- Final gear and output shaft of a servo: 0.88 N m at stall, 59 N sideways on the arm. 3,000 a year, end exposed outdoors.
- Heights from the deck, on the output axis:
  - lower bearing: 4 x 9 x 2.5 mm, on a fixed pedestal, 2.9 to 5.4 mm
  - upper bearing: 6 x 10 x 2.5 mm, from 8.7 mm; must slide off by hand
  - sensor tab: 1.23 mm thick and springy, 2 mm wide, 5.4 to 7.1 mm
  - case top at 11.9 mm, hole 6.3 mm
- Driving pinion: 16 teeth, module 0.4, 20°, shift +0.5, centres 9.6 mm, 3.35 to 6.65 mm. Ratio 2:1.
- On the pinion's axis, a 12.54 mm wheel from 6.65 to 8.45 mm.
- Room 13.4 mm wide.
- Stop 90° each way on two lugs, 6.6 to 8.8 mm high, outside radius 5.2 mm, faces 1.1 mm off the cross line through the axis, on the pinion's side.
- Arm: 25-tooth, 5.9 mm spline, M3 screw.

The spline's teeth are only 0.74 mm apart, finer than our hobs and cutters. So the blank is metal injection moulded in stainless 420, with spline and stop dog formed in the mould. Turning, hobbing, hardening and grinding then give true teeth and seats.

Thirty-two teeth make a 13.12 mm gear, 0.14 mm clear of each side wall. The lower bearing is pressed into a recess 2 mm deep, which puts it almost under the tooth load; 1.2 mm of steel remains outside it.

Above the teeth the shoulder is 6.4 mm, as the neighbouring wheel passes 0.13 mm away. The upper seat is 5.99 mm, a sliding fit, and the 5.9 mm spline passes through that bearing.

The dog is 2.2 mm wide and reaches a radius of 5.65 mm, about 0.45 mm behind the lugs. Half its width is 1.1 mm, so it lands square at 90°.

A 1.2 mm slot squeezes the sensor's tab and removes play. The M3 hole ends 0.9 mm above it.

The model, in CadQuery:

```python
"""Output gear. z = 0 is the lower face of its teeth, 3.4 mm above the deck."""

from math import acos, cos, pi, radians, sin, sqrt, tan
import cadquery as cq

STAGE_4 = (0.4, 16, 32, 0.008)
SHIFT, ADDENDUM = 0.5, 0.9  # in modules; the shift is plus on pinions and minus on wheels
PRESSURE_ANGLE = 20
LEAD_IN = 0.3
EDGE = 0.1
OUTPUT_Z, OUTPUT_FACE = 3.4, 2.9
SHOULDER_D, SHOULDER_H = 6.4, 2.4
SPLINE_D, SPLINE_ROOT_D, SPLINE_TEETH, SPLINE_ANGLE = 5.9, 5.15, 25, 82  # 25T servo spline
SPLINE_L, SPLINE_GROOVE_L, SPLINE_CHAMFER, SPLINE_TOP = 3.8, 3.2, 0.4, 15.3
ARM_THREAD = 3
ARM_CORE = 2.5
ARM_SINK = 3.9
ARM_THREAD_L, ARM_CORE_L = 5.5, 6.6
RECESS_H, RELIEF_D, RELIEF_H = 2, 7.4, 0.2  # takes the lower bearing, and clears its inner ring
SLOT_W, SLOT_L, SLOT_H = 1.2, 3.2, 1.7  # takes the potentiometer's tab
DOG_R, DOG_W, DOG_H, DOG_DRAFT = 5.65, 2.2, 2.2, 0.5  # meets the lugs in the cover, 90 degrees each way
UPPER_BEARING, LOWER_BEARING = (6, 10, 2.5), (4, 9, 2.5)
SEAT_GRIP, SHAFT_PLAY = 0.01, 0.01  # outer rings are pressed in; inner rings slide on, so cover and gear lift off by hand
OUTPUT_L = SPLINE_TOP - OUTPUT_Z
UPPER_SHAFT_D = UPPER_BEARING[0] - SHAFT_PLAY
LOWER_SEAT_D = LOWER_BEARING[1] - SEAT_GRIP


def tip_d(module, teeth, shift):
    return module * (teeth + 2 * (ADDENDUM + shift))


def tooth_gaps(module, teeth, shift, backlash, height):
    """The gaps of an involute gear that has a tooth on +X."""
    pitch_r, alpha = module * teeth / 2, radians(PRESSURE_ANGLE)
    base_r, root_r, outer_r = pitch_r * cos(alpha), pitch_r + module * (shift - 1.25), pitch_r + module * (shift + ADDENDUM + 0.03)
    half_tooth = (module * (pi / 2 + 2 * shift * tan(alpha)) - backlash) / (2 * pitch_r) + tan(alpha) - alpha

    def flank(r, side):
        roll = acos(min(base_r / r, 1))
        a = pi / teeth + side * (pi / teeth - half_tooth + tan(roll) - roll)
        return (r * cos(a), r * sin(a))

    def middle(r):
        return (r * cos(pi / teeth), r * sin(pi / teeth))

    start = max(root_r, base_r)
    radii = [start + (outer_r - start) * (k / 4) ** 1.5 for k in range(5)]
    outline = cq.Workplane("XY").moveTo(*flank(root_r, -1))
    if root_r < base_r:
        outline = outline.lineTo(*flank(base_r, -1))
    outline = (
        outline.spline([flank(r, -1) for r in radii[1:]], includeCurrent=True)
        .threePointArc(middle(outer_r), flank(outer_r, 1))
        .spline([flank(r, 1) for r in reversed(radii[:-1])], includeCurrent=True)
    )
    if root_r < base_r:
        outline = outline.lineTo(*flank(root_r, 1))
    gap = outline.threePointArc(middle(root_r), flank(root_r, -1)).close().extrude(height).val()
    return cq.Workplane("XY").polarArray(0, 0, 360, teeth).eachpoint(lambda loc: gap.moved(loc), True)


def turned(points):
    """A profile of (radius, height) points, revolved about Z."""
    return cq.Workplane("XZ").polyline(points).close().revolve(360, (0, 0), (0, 1))


def drill_point(d):
    return d / 2 * tan(radians(20))  # 140 degree point


def blind_thread(d, depth, core, core_depth, sink):
    """A countersunk tapped hole from z = 0 downward."""
    return turned([
        (0, 0), (sink / 2, 0), (d / 2, -(sink - d) / 2), (d / 2, -depth),
        (core / 2, -depth), (core / 2, -core_depth), (0, -core_depth - drill_point(core))])


def spline_groove():
    """One V groove of the spline, on +X, from the top at z = 0 down to its run-out."""
    root, depth = SPLINE_ROOT_D / 2, (SPLINE_D - SPLINE_ROOT_D) / 2 + 0.04
    half = depth * tan(radians(SPLINE_ANGLE / 2))
    groove = (
        cq.Workplane("XY")
        .polyline([(root, 0), (root + depth, -half), (root + depth, half)]).close()
        .extrude(-SPLINE_GROOVE_L)
    )
    run_out = (
        cq.Workplane("XY", origin=(0, 0, -SPLINE_GROOVE_L))
        .polyline([(root, 0), (root + depth, -half), (root + depth, 0)]).close()
        .revolve(180, (0, 0), (1, 0))
    )
    return groove.union(run_out)


module, _, teeth, backlash = STAGE_4
tip, seat, recess = tip_d(module, teeth, -SHIFT) / 2, UPPER_SHAFT_D / 2, LOWER_SEAT_D / 2
shoulder, spline_foot, floor = OUTPUT_FACE + SHOULDER_H, OUTPUT_L - SPLINE_L, RECESS_H + RELIEF_H

gear = turned([
    (0, floor), (RELIEF_D / 2, floor), (RELIEF_D / 2, RECESS_H), (recess, RECESS_H), (recess, LEAD_IN), (recess + LEAD_IN, 0),
    (tip - EDGE, 0), (tip, EDGE), (tip, OUTPUT_FACE),
    (SHOULDER_D / 2, OUTPUT_FACE), (SHOULDER_D / 2, shoulder), (seat, shoulder), (seat, spline_foot - LEAD_IN), (SPLINE_D / 2, spline_foot),
    (SPLINE_D / 2, OUTPUT_L - SPLINE_CHAMFER), (SPLINE_D / 2 - SPLINE_CHAMFER, OUTPUT_L), (0, OUTPUT_L)])

slot = cq.Workplane("XY", origin=(0, 0, floor)).slot2D(SLOT_L, SLOT_W).extrude(SLOT_H)
slot_mouth = cq.selectors.BoxSelector(
    (-SLOT_L, -SLOT_W, floor - 0.1), (SLOT_L, SLOT_W, floor + 0.1), boundingbox=True)
gear = gear.cut(slot).edges(slot_mouth).chamfer(LEAD_IN)

gear = gear.cut(tooth_gaps(module, teeth, -SHIFT, backlash, OUTPUT_FACE))

dog_corner = sqrt(DOG_R**2 - (DOG_W / 2) ** 2)
dog = (
    cq.Workplane("XY", origin=(0, 0, OUTPUT_FACE))
    .moveTo(SPLINE_ROOT_D / 2, -DOG_W / 2)
    .lineTo(dog_corner, -DOG_W / 2)
    .threePointArc((DOG_R, 0), (dog_corner, DOG_W / 2))
    .lineTo(SPLINE_ROOT_D / 2, DOG_W / 2)
    .close()
    .extrude(DOG_H, taper=DOG_DRAFT)
)
gear = gear.union(dog)

groove = spline_groove().val()
grooves = (
    cq.Workplane("XY", origin=(0, 0, OUTPUT_L))
    .polarArray(0, 0, 360, SPLINE_TEETH)
    .eachpoint(lambda loc: groove.moved(loc), True)
)
arm_hole = blind_thread(ARM_THREAD, ARM_THREAD_L, ARM_CORE, ARM_CORE_L, ARM_SINK)
gear = gear.cut(grooves).cut(arm_hole.translate((0, 0, OUTPUT_L)))

result = gear
```
